Each wheel of an 85 kg outdoor robot has its own axle, carried outside the body by this part.

Datum: z outward along the axle from the body's outer face, in mm.

- Body wall: 3 mm side with an 8 mm plate behind, bored 58.3. Seven M5 on a 70 circle: four at 45° pass to the gearbox, three at 0, 90 and 180° end in the plate. Each has a sealing washer 9 across; a 0.4 gasket lies on the wall.
- Gearbox: flange at z -11, centring pilot 50 × 5.
- Bearings: 6005 (47 outside) at z 5 to 17; 6205 (52 outside) at 57 to 72. Both rings are pressed.
- Lip seal 52 outside, z 74 to 81.
- The wheel hub begins at z 83.
- Worst load: 417 N upward at z 95, with 334 N sideways at the ground, 175 below the axle.
- Towing straps up to 30 wide need a hold here.
- Rain, mud, washing. 400 a year.

Everything that matters here is round and on one axis, so the part is turned from 6061 bar and then drilled in a jig. A casting would need the same machining.

A 58 mm spigot centres it in the wall, and a 50 mm recess behind takes the gearbox's pilot, so axle and gearbox share one centre. The 82 mm flange holds all seven screws. The body outside it is 59 mm, which leaves 1 mm beside the sealing washers.

The bearing seats are 0.02 mm under size for the press fit. Each ends at a shoulder, so one bearing goes in from each end. The outer seat runs on to hold the seal and leaves a 3.5 mm wall.

Between the bearings the outside drops to 50 mm over a length of 34 mm, where a strap cannot slide off. The outer bearing carries 417 × 84/53.5 + 334 × 175/53.5 = 1,750 N. That bends the neck by 78 N m, or 14 MPa on its 50/43 mm tube.

CAD program (build123d, mm):

```python
"""Bearing housing."""

import math
from build123d import *

CLEAR = {3: 3.4, 4: 4.5, 5: 5.5, 6: 6.6, 8: 9, 10: 11}
LEAD_IN = 0.5
SEAT_FIT = 0.02
THICK = 3
FLANGE_SHEET = (0.5, 0.4)
OUTER_BEARING, INNER_BEARING = (25, 52, 15), (25, 47, 12)  # 6205 and 6005 with C3 clearance, as both rings of each are pressed
INNER_AT = 5
OUTER_AT = 57
CARRIER_SPIGOT_D, CARRIER_FLANGE_D, CARRIER_FLANGE, CARRIER_D, CARRIER_END = 58, 82, 8, 59, 81.5
CARRIER_NECK, CARRIER_NECK_D = (20, 54), 50  # between the bearings
GEARBOX_PILOT, GEARBOX_BOLT_R = 50, 35  # 60 mm gearbox flange
DRIVE_PLATE_T = 8


def ring_of(radius, count, start=0):
    return [(radius * math.cos(a), radius * math.sin(a)) for a in (math.radians(start + k * 360 / count) for k in range(count))]


def broken(profile):
    """The profile's points, with its chamfers drawn out."""
    points = []
    for k, p in enumerate(profile):
        if len(p) == 2:
            points.append(p)
            continue
        for q in (profile[k - 1], profile[(k + 1) % len(profile)]):
            share = p[2] / math.dist(p[:2], q[:2])
            points.append((p[0] + (q[0] - p[0]) * share, p[1] + (q[1] - p[1]) * share))
    return points


def outline(points, plane=Plane.XY):
    with BuildSketch(plane) as sketch:
        with BuildLine():
            Polyline(*[p[:2] for p in points], close=True)
        make_face()
        for x, y, radius in (p for p in points if len(p) == 3):
            fillet(sketch.vertices().sort_by_distance((x, y, 0))[0], radius)
    return sketch.sketch


def half_section(profile):
    return outline(broken(profile), Plane.XZ)


def circles(points, d, plane=Plane.XY):
    with BuildSketch(plane) as sketch:
        with Locations(*points):
            Circle(d / 2)
    return sketch.sketch


CUT = Mode.SUBTRACT
GEARBOX_SCREWS, CARRIER_SCREWS = ring_of(GEARBOX_BOLT_R, 4, 45), ring_of(GEARBOX_BOLT_R, 4)[:3]
PLATE_AT = -THICK - DRIVE_PLATE_T
CARRIER_START = PLATE_AT + 0.5
CARRIER_OUT = [(CARRIER_SPIGOT_D / 2, CARRIER_START, 1), (CARRIER_SPIGOT_D / 2, FLANGE_SHEET[1]), (CARRIER_FLANGE_D / 2, FLANGE_SHEET[1]),
               (CARRIER_FLANGE_D / 2, CARRIER_FLANGE, 1), (CARRIER_D / 2, CARRIER_FLANGE), (CARRIER_D / 2, CARRIER_END, 1)]
OUTER_SEAT_R, INNER_SEAT_R, CARRIER_WAIST_R = (OUTER_BEARING[1] - SEAT_FIT) / 2, (INNER_BEARING[1] - SEAT_FIT) / 2, 21.5
CARRIER_IN = [(OUTER_SEAT_R, CARRIER_END, 1), (OUTER_SEAT_R, OUTER_AT), (CARRIER_WAIST_R, OUTER_AT), (CARRIER_WAIST_R, INNER_AT + INNER_BEARING[2]),
              (INNER_SEAT_R, INNER_AT + INNER_BEARING[2]), (INNER_SEAT_R, -4, LEAD_IN), (GEARBOX_PILOT / 2, -4), (GEARBOX_PILOT / 2, CARRIER_START, LEAD_IN)]

with BuildPart() as housing:
    revolve(half_section(CARRIER_OUT + CARRIER_IN), Axis.Z)
    low, high = CARRIER_NECK
    revolve(half_section([(CARRIER_NECK_D / 2, low), (CARRIER_D, low), (CARRIER_D, high), (CARRIER_NECK_D / 2, high)]), Axis.Z, mode=CUT)
    extrude(circles(GEARBOX_SCREWS + CARRIER_SCREWS, CLEAR[5]), CARRIER_FLANGE, mode=CUT)

result = housing.part
```
